Please design the corner post for the base cabinet of a floor-standing assembly machine. One design should serve all four corners. It stands on a steel pad, and the machine's deck lies 610 mm above that pad. Steel rails 50 mm square meet its two inward sides at top and bottom, and their outer faces should end up flush with the post's.

At the two front corners an M5 screw holds the end of a ledge. It enters the front face 534 mm above the pad and 9 mm from the post's centre line, toward the outside of the cabinet. The screw head is outside, and nobody can reach a nut inside.

The machine weighs up to 250 kg. If it rocks on two corners, one post carries 1,250 N. The load comes up through a levelling foot in the pad, which stands inward of the post's centre line by 87 mm across the machine and 55 mm front to back. It is used indoors and painted together with the cabinet. We need 160 a year.

The rails are 50 mm square and must finish flush, so the post is the same 50 mm square tube, in S235 because it is welded to them. It is sawn to 610 mm.

With a 2 mm wall the section is about 374 mm², so 1,250 N gives 3.3 MPa in plain compression. The foot's offset adds bending of 109 N m one way and 69 N m the other, on a section modulus of about 5,660 mm³. If the post took all of it, that would be 31 MPa more, or 35 MPa in all, against a yield strength of 235 MPa. Strength doesn't set the wall.

A 2 mm wall is too thin for a useful M5 thread, and the inside can't be reached, so the screw goes into a rivet nut. Its 7 mm hole is countersunk to let the nut's head lie flush under the ledge. There are two such holes, 9 mm either side of the centre line. That makes left and right posts identical, and the spare hole at the front is hidden behind the ledge.

The holes are drilled after welding, when the posts have stopped moving. The upper end stays open under the deck, so no separate vent is needed.

The part in build123d (millimetres):

```python
"""Leg."""

from build123d import *

UP = (0, 0, 1)
RIGHT = (1, 0, 0)
LEFT = (-1, 0, 0)
BACK = (0, 1, 0)
FRONT = (0, -1, 0)
BOTH = (-1, 1)
LEAD_IN = 0.5
RIVET_NUT_D = 7
WIDTH = 900
DECK_Z, DECK_T = 730, 12
TUBE = 50
TUBE_WALL = 2
TUBE_R = 4
CASTER_H = 100
PAD_T = 8
FRAME_Z0, FRAME_Z1 = CASTER_H + PAD_T, DECK_Z - DECK_T
LEG_X = (WIDTH - TUBE) / 2
LEDGE_SCREW_X = 434
LEDGE_SCREW_Z = 642


def at(point, axis=UP, x_dir=None):
    """A place whose z points along axis."""
    return Location(Plane(origin=point, z_dir=axis, x_dir=x_dir or (BACK if axis in (RIGHT, LEFT) else RIGHT)))


def spots(points, axis=UP, x_dir=None):
    return [at(point, axis, x_dir) for point in points]


def holes(where, d, depth):
    with Locations(*where):
        Cylinder(d / 2, depth, align=(Align.CENTER, Align.CENTER, Align.MAX), mode=Mode.SUBTRACT)


def seat(where, d, depth):
    """A drilled hole with its lead-in."""
    holes(where, d, depth)
    with Locations(*where):
        Cone(d / 2, d / 2 + LEAD_IN, LEAD_IN, align=(Align.CENTER, Align.CENTER, Align.MAX), mode=Mode.SUBTRACT)


def tube_section(w, h, wall, radius):
    with BuildSketch() as sketch:
        RectangleRounded(w, h, radius)
        RectangleRounded(w - 2 * wall, h - 2 * wall, radius - wall, mode=Mode.SUBTRACT)
    return sketch.sketch


def rivet_holes(where):
    """Countersunk, so that the nut's head lies flush."""
    seat(where, RIVET_NUT_D, TUBE_WALL)


with BuildPart() as leg:
    extrude(tube_section(TUBE, TUBE, TUBE_WALL, TUBE_R), amount=FRAME_Z1 - FRAME_Z0)
    rivet_holes(spots([(s * (LEDGE_SCREW_X - LEG_X), -TUBE / 2, LEDGE_SCREW_Z - FRAME_Z0) for s in BOTH], FRONT))

result = leg.part
```
